Two of these, parallel and 50 mm apart, form the sliding part of a hand-guided tool arm. They run in recirculating-ball bushings of 12 mm bore, in a housing 104 mm long, and must slide at least 340 mm. A block 22 mm long clamps both at each end in 12 mm reamed bores; a 10 mm rubber buffer on the housing stops one of the blocks. The tool hangs 26 mm in front of that block's outer face. Its share on each piece is 15 N of weight and a 10 N m moment about the vertical. The shop is dry, and 300 are needed a year.

Balls roll straight on the surface, so it must be hard, round and smooth. I buy shafting that is induction-hardened to about 60 HRC, ground and hard-chromed; plain chromed piston-rod bar is soft underneath, and the balls would dent it. I cut it to length with an abrasive wheel and finish both ends in the lathe with a CBN insert; grinding my own would gain nothing.

The length adds up from the neighbours: 104 for the housing, 44 for two blocks, 10 for the buffer and 340 of travel make 498 mm. I take 500.

Fully out, there are 352 mm between housing and block, and 400 mm to the tool. The weight gives 15 x 0.4 = 6 N m at the housing, at right angles to the 10 N m, so 11.7 N m together. On a 12 mm section that is 69 MPa, far below what this steel bears. The sag at the tool is 1.5 mm.

Both ends get a 0.5 mm chamfer, so that the rod enters the bushings without pushing balls or seals out. There are no flats or threads, since the blocks clamp it.

The part in CadQuery (millimetres):

```python
"""Reach rod."""

import cadquery as cq

REACH_ROD_D = 12
REACH_ROD_L = 500

d = REACH_ROD_D
length = REACH_ROD_L

result = (
    cq.Workplane("XY")
    .circle(d / 2)
    .extrude(length)
    .faces("<Z or >Z")
    .edges()
    .chamfer(0.5)
)
```
